A hollow shaft carries 2.7 N m at up to about 800 rpm from a belt pulley in a robot's elbow to a pinion in its wrist, with a second shaft of 12 mm turning inside it. From the pulley's rear face, the pulley (19 mm bore, held by two M4 set screws at 16 mm) lies at 0 to 20 mm, a 19 mm shaft seal at 26 to 31, a bearing of 20 mm bore in which the shaft may slide at 31 to 38, and 22 mm seals at 84 to 91 and 346 to 353. The pinion ends in a hexagon, 14 mm across flats, from 336 to 359 mm, and must be held without play. The inner shaft's rear bearing, 10 × 15 × 4 mm, sits flush in the rear end. For service the shaft is drawn out forward through the elbow's seals and bearing; the pinion's seal is slipped over from the front end. 2,000 a year.

Torque hardly matters here: even on the 19 mm end with its 14 mm bore, 2.7 N m gives under 3 MPa. The neighbours set the diameters.

They must grow toward the front, or the shaft could not be drawn out. So it is 19 mm under pulley and first seal, just under 20 mm in its sliding bearing, and 22 mm from there on. Both ends have 20° cones, 3 mm long, that lead them through the seal lips.

On a plain 19 mm surface the pulley's set screws would raise burrs, which would cut the first seal's lip as the shaft is drawn out. So each screw has a flat-bottomed seat, 5 mm in diameter and 0.6 mm deep; the two lie 16.5 mm from the rear end, 90° apart, and the fitter turns the pulley until its screw holes stand over them. Their edges are drawn square, and are rounded by 0.2 mm after grinding. A shallow groove all round would not do, as the free lip is some 1 mm narrower than the shaft and would sink onto the burrs. Across a seat, from one rounded edge to the other, it can sink by 0.4 mm at most, which leaves 0.2 mm for them. Even four times the stress, as at a hole right through the wall, is under 12 MPa, which is still little.

Drawn C45 tube, sawn to 358 mm, brings the bore with it. At 14 mm it leaves 1 mm round the inner shaft. The rear end is opened to 14.99 mm, 4 mm deep, to grip the small bearing.

The front end is broached to a hexagon of 14.03 mm. Two M4 set screws, 120° apart, press the pinion onto the opposite flats and take out that play. The outside is ground for the seals. Drawn C45 alone is too soft for their lips, which would wear grooves into it: it has some 20 HRC where at least 45 is usual. So the three seal tracks are induction-hardened to 45 HRC or more, some 1 mm deep, before grinding. The rest stays soft, for the set screws.

The part in CadQuery (millimetres):

```python
"""Outer drive shaft. Z runs forward along it from the elbow's axis: the pulley's rear face, flush with the shaft's rear end, lies at z = 115.65, and the wrist's cross axis at z = 525."""

import math
import cadquery as cq

FOREARM = 600
SEAT = 0.01  # interference of pressed bearing rings; half as much is the play in the sliding bearing
ROLL_FLOOR = 154
BEARINGS = {"6700": (10, 15, 4)}
REAR_SEAL = (19, 30, 5)
SHAFT_SEAL = (22, 32, 7)  # the tracks of all three seals are induction-hardened to 45 HRC or more, then ground
PULLEY_FLANGE = 1.2
PULLEY_FACE = 10.3
PULLEY_HUB = 7.5
PULLEY_SEAT = (5, 0.6)  # diameter and depth; keeps the set screws' burrs off the seal's lip. Its edges are drawn square, and rounded by 0.2 after grinding
BELT_5 = 122
CROSS_AT = (-75, 0)
HEX_5, HEX_PLAY = (14, 50, 73), 0.03  # across flats; from and to, behind the cross axis
HEX_SCREWS = {HEX_5: (4, 4, 68, 68)}  # thread, length, levels
OUTER_ENDS = (BELT_5 - PULLEY_FACE / 2 - PULLEY_FLANGE, FOREARM + CROSS_AT[0] - HEX_5[1] - 1.5)
LEAD_IN, INNER_SHOULDER = (2.2, 3), OUTER_ENDS[0] + BEARINGS["6700"][2]
EDGE = 0.3

rear, front = OUTER_ENDS
seal_r = REAR_SEAL[0] / 2
bearing_r = (20 - SEAT / 2) / 2
shaft_r = SHAFT_SEAL[0] / 2
inner_r = (BEARINGS["6700"][1] - SEAT) / 2
bore_r = HEX_5[0] / 2

# Half section (r, z): forward along the outside, back along the bore
profile = [
    (seal_r - LEAD_IN[0] / 2, rear),
    (seal_r, rear + LEAD_IN[1]),
    (seal_r, ROLL_FLOOR - 7),
    (bearing_r - EDGE, ROLL_FLOOR - 7),
    (bearing_r, ROLL_FLOOR - 7 + EDGE),
    (bearing_r, ROLL_FLOOR + 2),
    (shaft_r - 0.5, ROLL_FLOOR + 2),
    (shaft_r, ROLL_FLOOR + 3.5),
    (shaft_r, front - LEAD_IN[1]),
    (shaft_r - LEAD_IN[0] / 2, front),
    (bore_r + 1.5, front),
    (bore_r, front - 1.5),
    (bore_r, INNER_SHOULDER),
    (inner_r, INNER_SHOULDER),
    (inner_r, rear + EDGE),
    (inner_r + EDGE, rear),
]
shaft = cq.Workplane("XZ").polyline(profile).close().revolve(360, (0, 0, 0), (0, 1, 0))

# Hexagon socket, with a corner on +x
socket_floor = FOREARM + CROSS_AT[0] - HEX_5[2] - 1
socket = (
    cq.Workplane("XY", origin=(0, 0, socket_floor))
    .polygon(6, (HEX_5[0] + HEX_PLAY) / math.cos(math.pi / 6))
    .extrude(front - socket_floor)
)
shaft = shaft.cut(socket)


def radial_hole(diameter, start, length, level, angle):
    """A cylinder pointing outward from the shaft's axis, from radius start."""
    return (
        cq.Workplane("YZ", origin=(start, 0, level))
        .circle(diameter / 2)
        .extrude(length)
        .rotate((0, 0, 0), (0, 0, 1), angle)
    )


# Where the set screws of a drive shaft meet their flats
thread = HEX_SCREWS[HEX_5][0]
for angle, level in zip((-30, 90), HEX_SCREWS[HEX_5][2:]):
    shaft = shaft.cut(radial_hole(thread, bore_r - 0.5, 10.5, FOREARM + CROSS_AT[0] - level, angle))

# Where the pulley's set screws meet the shaft
pulley_level = BELT_5 + PULLEY_FACE / 2 + PULLEY_FLANGE + PULLEY_HUB / 2
for angle in (-45, 45):
    shaft = shaft.cut(radial_hole(PULLEY_SEAT[0], seal_r - PULLEY_SEAT[1], PULLEY_SEAT[1] + 1, pulley_level, angle))

result = shaft
```
